In a solar laminator, the room above the pressing diaphragm is pumped out and vented through one hose. We need the block that joins this hose to two valves and a gauge, away from the hot lid.

- It sits under a steel box beam 100 mm wide, which runs along the machine.
- The hose has a G1 thread and comes in along the beam.
- Both valves have G1 1/4 threads, which need a core hole 22 deep, and point outward, square to the beam. While being screwed in, a valve sweeps a radius of 98. Its side port starts 26 from the block's face and must swing past the beam's outer side.
- The gauge has a G1/4 thread and hangs downward.
- All three connect to the hose at all times.
- Pressure inside runs from below 100 Pa up to that of the outside air. EVA fumes can get in.
- Quantity: 360 a year.

All ports open into one straight gallery, so a length of square bar is enough: 80 x 80 x 330, in S355, which can be welded to the beam.

- **Gallery:** 30.5 wide, drilled from one end and stopped short of the other, so it needs no plug. The same drilling is the core of the hose's G1 thread.
- **Section 80:** from the face to the gallery is 40 - 15.25 = 24.75, which holds the valves' core holes of 22. In a bar of 70 these would break into the gallery. Ports of 28 lead on from them.
- **Valve spacing 220:** two sweeps of 98 need 196, so either valve can be changed with the other in place.
- **Width against the beam:** the bar is 20 narrower. Its face can lie 15 inside the beam's outer side, and a side port that starts 26 out then swings clear.
- **Gauge:** midway between the valves, on the underside.

The bar is sawn and the gallery is drilled, before any port can push the long drill off line. Then the ports are milled, with a flat seat round each thread for its sealing ring, and the threads are tapped in a jig. Paint follows welding, with threads and seats covered.

The part in FreeCAD (millimetres):

```python
"""Lid port block. Keeps the lid's valves and gauge off the heat, under the box beam; the lid's hose screws into its end, at x = 0. Drawn on its side: z points outward from the beam, and y up."""

import FreeCAD as App
import Part
from FreeCAD import Vector

G114 = 41.9
G1 = 33.2
G14 = 13.2
G114_L = 18
G114_CORE = 39.5
G114_CORE_L = 22
BLOCK = 80
BLOCK_L = 330
BLOCK_BORE = 30.5
VALVE_PORT_D = 28
AIR_VALVE_AT, GAUGE_AT, VACUUM_VALVE_AT = 55, 165, 275
LEAD_IN = 1


def rod(d, start, end):
    """A cylinder from one point to another."""
    return Part.makeCylinder(d / 2, (end - start).Length, start, end - start)


def drill(shape, d, start, end):
    return shape.cut(rod(d, start, end))


def tap(shape, d, mouth, end):
    """A thread at its major diameter, with a lead-in at the end named first."""
    lead_in = Part.makeCone(d / 2 + LEAD_IN, d / 2 - LEAD_IN, 2 * LEAD_IN, mouth, end - mouth)
    return drill(shape, d, mouth, end).cut(lead_in)


gallery = VACUUM_VALVE_AT + 20
port = Part.makeBox(BLOCK_L, BLOCK, BLOCK, Vector(0, -BLOCK / 2, 0))
port = drill(port, BLOCK_BORE, Vector(0, 0, BLOCK / 2), Vector(gallery, 0, BLOCK / 2))
# the drill's point
port = port.cut(Part.makeCone(BLOCK_BORE / 2, 0, 0.3 * BLOCK_BORE, Vector(gallery, 0, BLOCK / 2), Vector(1, 0, 0)))
port = tap(port, G1, Vector(0, 0, BLOCK / 2), Vector(G114_L, 0, BLOCK / 2))
for x in (AIR_VALVE_AT, VACUUM_VALVE_AT):
    top = Vector(x, 0, BLOCK)
    port = drill(port, VALVE_PORT_D, Vector(x, 0, BLOCK / 2), top)
    port = drill(port, G114_CORE, top, Vector(x, 0, BLOCK - G114_CORE_L))
    port = tap(port, G114, top, Vector(x, 0, BLOCK - G114_L))
port = drill(port, G14, Vector(GAUGE_AT, -BLOCK / 2, BLOCK / 2), Vector(GAUGE_AT, 0, BLOCK / 2))

result = port.removeSplitter()
Part.show(result)
```
